Under a quadcopter's hub hangs a plywood battery tray, 82 mm long and 35 mm wide. I need the piece that holds it off the hub plate, one at each end, 100 a year.

Heights are from the hub plate's face. Screw ends stand 5.5 mm above it, and a 1.5 mm strap lies against the tray and must clear them even if it slides sideways over them. To keep the battery off the ground, the tray may sit no higher than 15 mm.

Along the tray, measured from its middle, washers reach out to 17.2 mm and the tray ends at 41 mm. Two 3.9 mm pins locate each piece at 36.25 mm, 9 mm either side of the centre line. They are pushed in from the hub side once the piece is on the tray, and are cut to suit your height.

A hard landing pulls the tray away from the hub with 4.3 N per piece. Keep it light.

Screw ends and strap together need 7 mm, so a 6.35 mm stick is too low. A 9.5 mm square stick leaves 2.5 mm free and stays well under the 15 mm limit.

Centred on the pins, it runs from 31.5 to 41 mm: flush with the tray's end and far from the washers. I saw it 35 mm long, the tray's full width, for the most glue area. After the pin holes about 300 mm² is left, so 4.3 N pulls with only 0.014 MPa. A soft, light wood is enough for that, and in cedar the piece weighs little more than a gram.

Two 4 mm holes, 18 mm apart, go right through and leave 2.75 mm of wood on each side. They are drilled in a jig. The 0.3 mm lead-in is on the hub face only, where the pins enter.

CAD program (build123d, mm):

```python
"""Tray spacer: z = 0 is its hub face, and x = 0 the line of its pins, 36.25 mm from the tray's middle."""

from build123d import *

LEAD_IN = 0.3  # chamfer where a dowel enters
DOWEL_HOLE = 4  # pairs of dowels locate the glued faces, which carry the load
TRAY_W = 35  # as wide as a three-cell 2200 mAh pack
SPACER = 9.5  # 3/8 inch square stick
TRAY_DOWEL_PITCH = 18
SPACER_DOWEL_SPOTS = [(0, side * TRAY_DOWEL_PITCH / 2) for side in (-1, 1)]


def mouths(piece):
    """The rims of the holes in the face z = 0, where the dowels enter."""
    return piece.faces().sort_by(Axis.Z)[0].edges().filter_by(GeomType.CIRCLE)


with BuildPart() as spacer:
    with BuildSketch(Plane.XZ):
        Rectangle(SPACER, SPACER, align=(Align.CENTER, Align.MIN))
    extrude(amount=TRAY_W / 2, both=True)
    with Locations(*SPACER_DOWEL_SPOTS):
        Hole(DOWEL_HOLE / 2)
    chamfer(mouths(spacer), LEAD_IN)

result = spacer.part
```
